Please draw the blade for the clockwise rotors of a folding toy quadcopter, seen from above. Two blades make a rotor, and two of the four rotors turn this way, so we need 400,000 a year.

Each blade swings on an upright 2.4 mm pin, 6 mm from the rotor's axis, in a gap 2.1 mm high between two plates, 7 mm wide, whose round ends reach 3.3 mm past the pin. A post of 4.6 mm diameter stands on the rotor's axis. The blade must swing back by at least 90° either way for folding, and spin alone throws it straight. The swept radius may reach 56 mm.

One rotor lifts 0.28 N in hover at about 7,000 rpm, and 0.5 N at about 9,400 rpm. Blades hit furniture and fingers, so they should bend rather than snap or cut.

Bending rather than snapping points to polypropylene, moulded in a polished cavity. The edges are left 0.7 mm thick so they don't cut.

The blade reaches 48.5 mm from its pin, for a 54.5 mm rotor radius. The chord is widest, about 13 mm, near the root and tapers to about 6 mm at the tip, which keeps mass inboard. Pitch falls from about 18 degrees at the wide part to 13 degrees at the tip, where the air meets the blade faster. Thickness goes from 1.2 to 0.9 mm.

The eye is flat and 1.9 mm thick, with a 2.6 mm hole, so it swings freely with 0.2 mm of play in the gap. Its 3.4 mm radius clears the central post.

At full speed about 0.46 g at 25 mm radius pulls with roughly 11 N. The eye's two sides offer 2 x 2.1 x 1.9 = 8 mm², so the stress is about 1.4 MPa. The leading edge faces clockwise.

The part in CadQuery (millimetres):

```python
"""Blade B. The origin lies on the pin's axis, with the blade along +x and z upward.

The rotor's axis is at x = -6, and the gap runs from z = -3.7 to z = -1.6.
"""

import cadquery as cq

SIDES = (1, -1)  # upper and lower face of the blade
HUB_WIDE = 7
PIN_D = 2.4
EYE_TOP = -1.7
EYE_BOTTOM = -3.6
BLADE_ROWS = [
    (1.5, 2.6, -2.55, -2.6, -2.75, 1.1), (6.2, 5.1, -2, -5.2, -4.1, 1.2), (10.9, 5.9, -1.6, -7.3, -5.8, 1.2), (15.6, 5.7, -1.65, -7, -5.85, 1.15),
    (20.3, 5.4, -1.7, -6.4, -5.5, 1.1), (25, 5, -1.8, -5.8, -5.15, 1.05), (29.7, 4.7, -1.9, -5.2, -4.85, 1), (34.4, 4.3, -2, -4.6, -4.5, 1),
    (39.1, 4, -2.1, -4.1, -4.25, 0.95), (43.8, 3.6, -2.2, -3.5, -4, 0.9), (48.5, 3.3, -2.3, -3, -3.75, 0.9),
]
BLADE_EDGE, BLADE_CAMBER, BLADE_PAD, TIP_R = 0.7, 0.04, 8.3, 1.6


def blade_camber(x, chord):
    return BLADE_CAMBER * chord * min(x / 10, 1)


def blade_section(x, lead_y, lead_z, trail_y, trail_z, thick):
    lead, trail = cq.Vector(x, lead_y, lead_z), cq.Vector(x, trail_y, trail_z)
    middle = (lead + trail) * 0.5 + cq.Vector(0, 0, blade_camber(x, lead_y - trail_y))
    faces = [[lead + cq.Vector(0, 0, s * BLADE_EDGE / 2), middle + cq.Vector(0, 0, s * thick / 2), trail + cq.Vector(0, 0, s * BLADE_EDGE / 2)] for s in SIDES]
    top, bottom = (cq.Edge.makeSpline(points, parameters=[0, 1, 2]) for points in (faces[0], faces[1][::-1]))
    return cq.Wire.assembleEdges([top, cq.Edge.makeLine(faces[0][2], faces[1][2]), bottom, cq.Edge.makeLine(faces[1][0], faces[0][0])])


def make_blade_a():
    """The blade of an anticlockwise rotor."""
    x, lead, _, trail, _, _ = BLADE_ROWS[-1]
    blade = cq.Workplane(obj=cq.Solid.makeLoft([blade_section(*row) for row in BLADE_ROWS]))

    tip = [(x - TIP_R - 0.4, lead + 0.4), (x - 0.5, lead - TIP_R + 0.6), (x - 0.1, (lead + trail) / 2), (x - 0.5, trail + TIP_R - 0.6), (x - TIP_R - 0.4, trail - 0.5)]
    tip_cut = (
        cq.Workplane("XY")
        .spline(tip)
        .lineTo(x + 1, trail - 1)
        .lineTo(x + 1, lead + 1)
        .close()
        .extrude(-8)
    )

    height = EYE_TOP - EYE_BOTTOM
    base = cq.Workplane("XY", origin=(0, 0, EYE_BOTTOM))
    eye = (
        base.center(BLADE_PAD / 4, 0)
        .ellipse(BLADE_PAD * 0.75, HUB_WIDE / 2 - 0.4)
        .extrude(height)
        .cut(cq.Workplane("XY", origin=(-1.5 - 5 / 2, 0, EYE_BOTTOM)).rect(5, 8).extrude(height))
        .union(cq.Workplane("XY", origin=(0, 0, EYE_BOTTOM)).circle(HUB_WIDE / 2 - 0.1).extrude(height))
    )
    pin_hole = cq.Workplane("XY", origin=(0, 0, EYE_BOTTOM)).circle((PIN_D + 0.2) / 2).extrude(height)

    return blade.cut(tip_cut).union(eye).cut(pin_hole)


piece = make_blade_a()

result = piece.mirror("XZ")
```
